This part carries a microplate out of a bench heat sealer and back under its press. Datum: middle of the front edge, underside; x right, y rearward, z up.

- Locate a 127.76 × 85.48 mm plate, long side along x, centred at y = 81, standing at z = 7. Fingers grip its short ends.
- Two 260 mm rails start at y = 0 on faces at x = ±67, centred at z = 5; M2 holes every 15 mm from y = 7.5.
- M3 screws: door, front face, x = ±30, z = 5; rack, below, x = −63, y = 91, 169, 247; flag, below, x = 62, y = 199, 207.
- A 6 × 5 mm magnet sits in the top at (62, 180).
- Fixed columns fill |x| < 46 behind y = 158 when shut.
- Shut: 150 N on the plate, carriages at y = 45 and 88. Out: 5 N, carriages at y = 203 and 246.
- Spills must fall through to a sump, which reaches from y = 28 to 143 when shut.
- 1,000 a year.

The plate needs a true nest and the rails need straight, parallel sides, so I mill the tray from aluminium, 10 mm thick.

The nest is 128.4 × 86.2 mm and 3 mm deep, which gives 0.64 and 0.72 mm of play. A 2 mm lead-in guides the plate down, and 4 mm corner holes clear its corners. Each end wall is open over 60 mm for fingers.

Behind y = 136 only two 10 mm wide arms go on, so the columns pass between them with 11 mm to spare each side. With the drawer out, 5 N acts 99 mm ahead of the magnet's pocket, the weakest place: about 250 N mm per arm, or 3 MPa.

One window, from y = 47 to 115, lets liquid through, and lies wholly between the sump's front and rear ends. A second one ahead of it, from y = 10 to 28, would end where the sump begins, so spills through it would land up to 18 mm ahead of the sump and could get into the machine. I therefore keep the front cross bar solid. Drops that land on the bar stay there until they are wiped off, with the drawer out. The door's M3 threads end blind in it, 10 mm deep and drilled to 11.5 mm. The cross bars before and behind the window are 47 and 21 mm wide. Under the press each carries about 75 N between the rails, at less than 10 MPa. Five M2 threads a side hold each rail.

The part in FreeCAD (millimetres):

```python
"""Tray."""

import math

import FreeCAD as App
import Part
from FreeCAD import Vector

UP = (0, 0, 1)
FRONT = (0, -1, 0)
PITCH = {2: 0.4, 3: 0.5, 4: 0.7, 5: 0.8}


def sides(*points):
    """The points, then their mirror images across the middle plane."""
    return [(s * x, *rest) for s in (1, -1) for x, *rest in points]


def corners(x, y, at=(0, 0)):
    return [(at[0] + u, at[1] + v) for u, v in sides((x, -y), (x, y))]


def facing(way, points):
    return [(Vector(*p), Vector(*way)) for p in points]


def level(z, points):
    return facing(UP, [(x, y, z) for x, y in points])


def across(y, points, way):
    return facing(way, [(x, y, z) for x, z in points])


def flanks(x, points):
    """Places on the right face, then on the left one, looking outward."""
    return [place for s in (1, -1) for place in facing((s, 0, 0), [(s * x, y, z) for y, z in points])]


rail_thread = 4.5
press_y = 60
travel = 158
shut_y = -21
tray_t = 10
tray_half = 67
tray_y, tray_body, tray_long, arm = shut_y - travel, 136, 260, 10
nest, nest_y, nest_deep, nest_corner, nest_gap, lead_in = (128.4, 86.2), press_y - shut_y, 3, 2.5, 60, 2  # SBS nest
nest_reliefs = corners(nest[0] / 2 - 1.2, nest[1] / 2 - 1.2, (0, nest_y))
tray_window = (108, 68)  # under the nest, between the sump's front and rear ends
rail_pitch = 15
rail_first = 7.5
rail_screws = [(rail_first + rail_pitch * i, tray_t / 2) for i in (1, 4, 8, 12, 15)]
module = 1
teeth = 18
rack_size = (10, 8)
pinion_r = module * teeth / 2
pinion_at = (-tray_half + rack_size[0] - module + pinion_r, 68)
rack_at = (pinion_at[0] - pinion_r, pinion_at[1] - tray_y)
rack_screws = [(-63, rack_at[1] - 78 * i) for i in range(3)]
vane_x = 52
vane_y = 24
vane_holes = [(10, -4), (10, 4)]
vane_screws = [(vane_x + x, vane_y - tray_y + y) for x, y in vane_holes]
magnet_at = (62, 180)
magnet_d = 6
magnet_high = 5
door_plate_screws = sides((30, tray_t / 2))


def holes(shape, d, places, deep):
    return shape.cut([Part.makeCylinder(d / 2, deep, p, -way) for p, way in places])


def tapped(shape, size, deep, places):
    """Blind threads, drilled three pitches deeper."""
    shape = holes(shape, size, places, deep)
    return holes(shape, size - PITCH[size], places, deep + 3 * PITCH[size])


def rounded_rectangle(size, radius, y, z):
    """A wire centred on (0, y, z)."""
    u, v = size[0] / 2 - radius, size[1] / 2 - radius
    arcs = []
    for i, (cx, cy) in enumerate([(u, v), (-u, v), (-u, -v), (u, -v)]):
        circle = Part.Circle(Vector(cx, y + cy, z), Vector(*UP), radius)
        arcs.append(Part.ArcOfCircle(circle, i * math.pi / 2, (i + 1) * math.pi / 2))
    edges = []
    for i, arc in enumerate(arcs):
        following = arcs[(i + 1) % 4]
        edges.append(arc.toShape())
        edges.append(Part.LineSegment(arc.EndPoint, following.StartPoint).toShape())
    return Part.Wire(edges)


def tray_plate():
    x = tray_half - arm
    points = [(tray_half, 0), (tray_half, tray_long), (x, tray_long), (x, tray_body), (-x, tray_body), (-x, tray_long), (-tray_half, tray_long), (-tray_half, 0)]
    outline = Part.makePolygon([Vector(*p, 0) for p in points + points[:1]])
    plate = Part.Face(outline).extrude(Vector(0, 0, tray_t))
    inner = [e for e in plate.Edges if abs(e.CenterOfMass.y - tray_body) < 1e-4 and abs(e.Length - tray_t) < 1e-4]
    plate = plate.makeFillet(6, inner)
    window = Part.Face(rounded_rectangle(tray_window, 6, nest_y, 0))
    return plate.cut(window.extrude(Vector(0, 0, tray_t)))


tray = tray_plate()

floor = tray_t - nest_deep
pocket = Part.Face(rounded_rectangle(nest, nest_corner, nest_y, floor)).extrude(Vector(0, 0, nest_deep))
gap = Part.makeBox(2 * tray_half, nest_gap, nest_deep, Vector(-tray_half, nest_y - nest_gap / 2, floor))
tray = tray.cut(pocket.fuse(gap))

wide = (nest[0] + 2 * lead_in, nest[1] + 2 * lead_in)
tray = tray.cut(Part.makeLoft([
    rounded_rectangle(nest, nest_corner, nest_y, tray_t - lead_in),
    rounded_rectangle(wide, nest_corner + lead_in, nest_y, tray_t),
], True, True))

tray = holes(tray, 4, level(tray_t, nest_reliefs), nest_deep)
tray = holes(tray, magnet_d + 0.1, level(tray_t, [magnet_at]), magnet_high)
tray = holes(tray, 3, level(tray_t, rack_screws + vane_screws), tray_t)
tray = tapped(tray, 2, rail_thread, flanks(tray_half, rail_screws))
tray = tapped(tray, 3, 10, across(0, door_plate_screws, FRONT))

result = tray.removeSplitter()
Part.show(result)
```
